An outrigger behind a hanging gripper's mast balances the handle in front. It also anchors the air cylinder that turns the load. It has two equal sides; this is one of them. The datum is the turn axis, x to the rear, with heights from the outrigger's underside.

- Root: the mast's side plate ends at x = 62, and this part lies flat against its inner face.
- Balance weight: 1.8 kg, 90 mm long and 20 mm high, ending at x = 795, with M6 threads at x = 725 and 775, height 10.
- Cylinder anchor: a plate 12 mm thick, from x = 424 to 510, height 12 to 24. It pulls or pushes with 880 N along x, and with up to 106 N sideways as its 53 mm crank swings.
- Another plate of the mast starts at height 112.
- Somebody may lean on the tip with 300 N.
- Yearly need: 24. Low mass is welcome.

All but a small part of the loads lies in one upright plane, so a flat 6 mm plate of S355 does the job. Laser cutting makes the windows at little extra work, and they take out metal that the loads don't need.

The plate is 104 mm deep and starts at x = 37, which gives 25 mm of overlap to weld to the mast. Three windows leave a 16 mm lower chord, an upper chord, a diagonal and a 30 mm post. With 300 N on the tip, the two lower chords see about 15 MPa at the root, and the cylinder adds about 5 MPa. Its sideways 106 N bends the two plates over the 362 mm between the mast and the anchor plate, which hold their ends: 53 x 362 / 2 = 9600 N mm each. If the lower chord took this alone, with 16 x 6² / 6 = 96 mm³, it would see another 100 MPa, which S355 still bears well. The anchor plate is welded along the lower chord, from the diagonal's foot to the post.

Beyond x = 700 the plate is only 20 mm deep, like the weight it holds. There the lean gives 300 x 95 / (2 x 400 mm³) = 36 MPa. Two 6.6 mm holes take the weight's screws.

CAD program (build123d, mm):

```python
"""Truss, drawn flat: x runs to the rear from the turn axis, y is upright, and the outrigger's underside is at y = 1048."""

from build123d import *

CLEAR = {3: 3.4, 4: 4.5, 5: 5.5, 6: 6.6, 8: 9, 10: 11, 12: 13.5, 16: 17.5, 20: 22}
MAST_T = 6
MAST_X = (-212, -66, 62)
TRUSS_Z, TRUSS_TIP, TRUSS_POST = (1048, 1152), 795, (502, 532)
WEIGHT, WEIGHT_BOLTS = (90, 20), (725, 775)


def outline(*corners):
    """A sketch through corners (x, y) or (x, y, radius)."""
    with BuildSketch(mode=Mode.PRIVATE) as sketch:
        Polygon(*[corner[:2] for corner in corners], align=None)
        for x, y, *radius in corners:
            if radius:
                fillet(sketch.vertices().sort_by_distance((x, y, 0))[0], *radius)
    return sketch.sketch


def holes(d, points=((0, 0),)):
    """Through holes along z in the piece being built."""
    with Locations(*points):
        Cylinder(d / 2, 4000, mode=Mode.SUBTRACT)


(foot, top), (post, knee), root = TRUSS_Z, TRUSS_POST, MAST_X[2]
sill, head = foot + 16, top - 15
with BuildPart() as truss:
    extrude(outline((root - 25, foot), (TRUSS_TIP, foot, 3), (TRUSS_TIP, foot + WEIGHT[1], 3), (700, foot + WEIGHT[1], 20), (knee + 4, top, 12), (root - 25, top)), MAST_T)
    for window in (outline((root + 4, sill, 3), (330, sill, 2), (root + 4, head - 22, 3)),
                   outline((110, head, 1.5), (450, sill, 3), (post, sill, 3), (post, head, 3)),
                   outline((knee, sill, 3), (668, sill, 2), (knee, head - 4, 3))):
        extrude(window, MAST_T, mode=Mode.SUBTRACT)
    holes(CLEAR[6], [(x, foot + WEIGHT[1] / 2) for x in WEIGHT_BOLTS])

result = truss.part
```
